A 55 g stabilised camera hangs in a well under a drone's nose, and this part joins its yaw motor to four rubber dampers. Datum: yaw axis, and the well's roof as height zero; x runs aft.

- Front dampers: upright, at x -10.5, y ±18, 7 mm long from the roof.
- Rear dampers: lying sideways at x +13, height -30.5, 7 mm long, inward from faces at y ±28.
- Each damper's 3.6 mm neck grips a 1.2 mm thickness.
- Yaw motor: 16 mm across, seat at -1.5, rotor face at -9; two M1.6 screws at x ±4; leads leave upward through the centre and at x 3, y -5.
- The yoke under the rotor is 17.6 mm wide, runs aft, and must stop at 20° each way. Motor peak: 12 mN m.
- The well reaches x -18.5 to +18.7 and y ±23.3, and is wider round the rear dampers; its roof has a 23 mm hole on the axis. Keep 1.5 mm free for sway.
- 50,000 a year.

The dampers lie in two directions and at two heights, with a motor between them. One moulding in PA6-GF30 reaches them all and stays light and stiff.

The main plate is 1.2 mm thick, because that is what the damper necks grip. It lies 7 mm under the roof, at the front dampers' lower ends. Two legs run down to the rear dampers. They taper from 9 x 1.7 mm at the plate to 6.8 x 1.1 mm at the foot, which leaves about 1.2 mm at the damper hole and gives the mould its draft.

The motor sits in a cup, 19.8 mm outside and 17 mm inside, under a 1.8 mm floor with holes for screws and leads. The cup rises into the roof's 23 mm hole with 1.6 mm to sway.

Two small blocks hang 2.3 mm below the plate, turned 20° either way, and meet the yoke's flanks. At about 8 mm from the axis, 12 mN m presses on them with only 1.5 N.

CAD program (CadQuery, mm):

```python
"""Gimbal base. The origin is the aircraft's: the yaw axis stands at x -90, and the well's roof lies at z 47.5."""

import cadquery as cq

SIDES = (-1, 1)  # port, starboard
DRAFT = 0.75
YAW_X = -90
WELL_ROOF = 47.5
GIMBAL_MOTOR = 16
GIMBAL_MOTOR_LENGTH = 7.5
GIMBAL_BOLT = 4
GIMBAL_HOLE = 1.8
GIMBAL_WALL = 1.8
YAW_FACE = 38.5
YAW_STOP = 20
FRONT_DAMPER, REAR_DAMPER = (-100.5, 18), (-77, 17)  # x and y; x and z
DAMPER_NECK = 3.6
DAMPER_LENGTH = 7
EAR = 1.2
BASE_Z, BASE_LEG_Y = WELL_ROOF - DAMPER_LENGTH - EAR, 19.8


def outline(corners):
    """A sketch from corners (x, y, radius)."""
    points = [(x, y) for x, y, _ in corners]
    sketch = cq.Sketch().polygon([*points, points[0]])
    for x, y, radius in corners:
        sketch = sketch.reset().vertices(cq.selectors.NearestToPointSelector((x, y, 0))).fillet(radius)
    return sketch.reset()


def whole(half):
    """A plan from its starboard half."""
    return [*[(x, -y, radius) for x, y, radius in half], *half[::-1]]


GIMBAL_BOLTS = [(GIMBAL_BOLT * side, 0) for side in SIDES]
HARNESS_HOLE = 3.6
LEAD_HOLE = 2
STATOR_LEAD = (3, 5)


def make_gimbal_base():
    (dx, dz), foot = REAR_DAMPER, YAW_FACE + GIMBAL_MOTOR_LENGTH
    outer = BASE_LEG_Y + EAR
    plan = whole([(-101.5, 10, 2), (-104.2, 14, 2), (-104.2, 21.3, 3.7), (-96.4, 21.3, 3.7), (-93, 13.5, 3), (-86, 13.5, 3), (-83, outer + 0.3, 1), (-73.2, outer + 0.3, 1)])
    base = cq.Workplane(origin=(0, 0, BASE_Z)).placeSketch(outline(plan)).extrude(EAR, taper=DRAFT)

    cup = (
        cq.Workplane(origin=(YAW_X, 0, BASE_Z + EAR))
        .circle((GIMBAL_MOTOR + 3.8) / 2)
        .extrude(foot + GIMBAL_WALL - BASE_Z - EAR, taper=DRAFT)
    )
    base = base.union(cup)

    leg_y = BASE_LEG_Y + EAR / 2
    leg = (
        cq.Workplane(origin=(0, 0, BASE_Z))
        .moveTo((-82.4 - 73.35) / 2, leg_y)
        .rect(82.4 - 73.35, EAR + 0.5)
        .workplane(offset=dz - 3.8 - BASE_Z)
        .moveTo(dx, leg_y)
        .rect(6.8, EAR - 0.1)
        .loft(ruled=True)
    )
    base = base.union(leg).union(leg.mirror("XZ"))
    base = base.cut(cq.Workplane("XZ").moveTo(dx, dz).circle(DAMPER_NECK / 2).extrude(outer + 1, both=True))

    well = (
        cq.Workplane(origin=(YAW_X, 0, BASE_Z - 0.01))
        .circle((GIMBAL_MOTOR + 1) / 2)
        .extrude(foot - BASE_Z + 0.01, taper=DRAFT)
    )
    roof_holes = (
        cq.Workplane(origin=(YAW_X, 0, foot - 1))
        .pushPoints(GIMBAL_BOLTS)
        .circle(GIMBAL_HOLE / 2)
        .pushPoints([(0, 0)])
        .circle(HARNESS_HOLE / 2)
        .pushPoints([(STATOR_LEAD[0], -STATOR_LEAD[1])])
        .circle(LEAD_HOLE / 2)
        .extrude(4)
    )
    base = base.cut(well).cut(roof_holes)

    # the yaw yoke's foot stops on these
    stop = (
        cq.Workplane(origin=(0, 0, YAW_FACE - 1.5))
        .moveTo((6 + 9.5) / 2, GIMBAL_MOTOR / 2 + 1.7)
        .rect(3.5, 1.8)
        .extrude(BASE_Z - YAW_FACE + 1.5)
        .rotate((0, 0, 0), (0, 0, 1), YAW_STOP)
        .translate((YAW_X, 0, 0))
    )
    base = base.union(stop).union(stop.mirror("XZ"))

    x, y = FRONT_DAMPER
    necks = (
        cq.Workplane(origin=(0, 0, BASE_Z - 1))
        .pushPoints([(x, y * side) for side in SIDES])
        .circle(DAMPER_NECK / 2)
        .extrude(3)
    )
    return base.cut(necks)


result = make_gimbal_base()
```
